Behind the auger of a concrete screed, a straight blade strikes off what the auger leaves. It also carries a vibrating beam on rubber mounts.

Datum: the upper bolt line; x from the left end of the supporting beam, in mm.

- Supporting beam: flat upright face, 2,500 long, reaching from 35 above the line to 25 below it, with its top 9 rounded. The blade lies behind this face, so the concrete pushes it away from the beam.
- Bolts: eight M10, every 330 from x = 60.
- Cutting edge: 203 below the line, adjustable by ±6 to suit auger wear.
- Rubber mounts: M10 studs at x = 345, 945, 1,545 and 2,145, each at 65 and 155 below the line, also adjustable by ±6.
- Vibrating beam: about 37 kg with its motors and mounts.
- Strip struck off: at least 2,200.
- Push of the concrete: 1,500 N along its length.
- Gravel and sand scrape the edge all day; changed in the yard with spanners.
- 200 a year.

Abrasion decides the material. I use 450 HB wear steel, which outlasts structural steel against gravel and can still be laser-cut. It resists tight bends, so the blade stays a flat plate.

Strength is easily met at 5 mm. The concrete pushes the blade away from the beam, so it bends at the bolts, 203 mm above the edge. Less eight slots of 11 mm, 2,407 mm of its length carries 1,500 N × 203 mm, which gives 30 MPa. Even on a quarter of the length it would be about 120 MPa.

The edge is ground to a 30° bevel on the side away from the auger, leaving a 2 mm land. The face that meets the concrete stays upright, and the land is thick enough not to chip on stones.

All sixteen fixing holes are upright slots, 11 × 23 mm, which give ±6 mm. The upper eight set the blade to the auger, and the lower eight set the vibrating beam to the blade. Eight bolts release the blade from the supporting beam, and eight nuts release the rubber mounts from the blade. The vibrating beam comes away with the blade, about 60 kg in all, so both must be propped before the bolts are undone.

CAD program (CadQuery, mm):

```python
"""Plough, drawn flat: y is up, and z points toward the auger.
The upper bolt line lies at y = 500, and the left end of the supporting beam at x = -1220."""

import math
import cadquery as cq

HEAD_X = -1220
HEAD_L = 2500
HEAD_TOP = 535
AUGER_Z = 385
AUGER_R = 85
PLOUGH_SET = 6
FLOAT_SET = 6
PLOUGH_T, PLOUGH_Z, PLOUGH_BOLT_Z = 5, AUGER_Z - AUGER_R - 3, 500  # the blade strikes off what the auger leaves
PLOUGH_BOLT_XS = [HEAD_X + 60 + 330 * k for k in range(8)]
ISOLATORS = [(x, z) for x in (-875, -275, 325, 925) for z in (345, 435)]
CLEAR = {4: 4.5, 5: 5.5, 6: 6.6, 8: 9, 10: 11, 12: 13.5, 14: 15.5, 16: 17.5}  # clearance holes to ISO 273

HEAD_END = HEAD_X + HEAD_L
PLOUGH_BOLTS = [(x, PLOUGH_BOLT_Z) for x in PLOUGH_BOLT_XS]
PLOUGH_BEVEL, PLOUGH_LAND = 30, 2

x0, x1, rise = HEAD_X + 5, HEAD_END, (PLOUGH_T - PLOUGH_LAND) / math.tan(math.radians(PLOUGH_BEVEL))

plough = (
    cq.Workplane("YZ", origin=(x0, 0, 0))
    .polyline([
        (PLOUGH_Z + rise, 0),
        (HEAD_TOP - 9, 0),
        (HEAD_TOP - 9, PLOUGH_T),
        (PLOUGH_Z, PLOUGH_T),
        (PLOUGH_Z, PLOUGH_T - PLOUGH_LAND),
    ])
    .close()
    .extrude(x1 - x0)
)

# sets the vibrating beam to the blade
isolator_slots = (
    cq.Workplane("XY")
    .pushPoints(ISOLATORS)
    .slot2D(CLEAR[10] + 2 * FLOAT_SET, CLEAR[10], 90)
    .extrude(PLOUGH_T)
)

# sets the blade to the auger
bolt_slots = (
    cq.Workplane("XY")
    .pushPoints(PLOUGH_BOLTS)
    .slot2D(CLEAR[10] + 2 * PLOUGH_SET, CLEAR[10], 90)
    .extrude(PLOUGH_T)
)

result = plough.cut(isolator_slots).cut(bolt_slots)
```
